Four posts hold a quadcopter's camera housing above its circuit boards.

- The post stands on a flat plate, the datum. An M3 screw comes up through the plate and reaches 5 mm into the post.
- The housing's foot sits on the post's top and reaches 4.5 mm down round it, in a 5.4 mm hole. Its M3 screw enters 4.8 mm from above.
- Nuts on the boards beside the post rise to 22.4 mm. The foot's lower end must stay at least 1 mm above them.
- Below, the post passes through another 5.4 mm hole, 2.5 mm deep.
- Load: the housing with its contents weighs 40 g. A crash at 100 g gives about 10 N sideways on each post's top.
- Motor wires bend round it, so it needs a smooth outside.
- 1,200 a year.

The height follows from the nuts: 22.4 mm, plus the 4.5 mm foot, plus 1.1 mm of air makes 28 mm. A round 5 mm bar fits both holes with 0.4 mm to spare and has no corners to chafe the wires.

With 10 N at the top the moment at the plate is 280 N mm. A 5 mm bar with a 3 mm thread in it has a section modulus of 10.7 mm3, so the stress is about 26 MPa. 6061-T6 aluminium bears that easily and weighs a third of steel.

It is turned from drawn bar. One 2.5 mm hole runs right through as the tapping drill for both ends. Each M3 thread is 8 mm deep, so neither screw reaches the end of its thread. Both ends are alike and can't be mixed up in assembly. A 0.2 mm chamfer takes off the sharp outer edges.

The part in FreeCAD (millimetres):

```python
"""Standoff."""

import FreeCAD as App
import Part
from FreeCAD import Vector

M3 = 3
M3_TAP_DRILL = 2.5
POST_D = 5
POST_L = 28
POST_THREAD = 8
POST_CHAMFER = 0.2

post = Part.makeCylinder(POST_D / 2, POST_L)
post = post.makeChamfer(POST_CHAMFER, [e for e in post.Edges if isinstance(e.Curve, Part.Circle)])
post = post.cut(Part.makeCylinder(M3_TAP_DRILL / 2, POST_L))
for z in (0, POST_L - POST_THREAD):
    post = post.cut(Part.makeCylinder(M3 / 2, POST_THREAD, Vector(0, 0, z)))

result = post
Part.show(result)
```
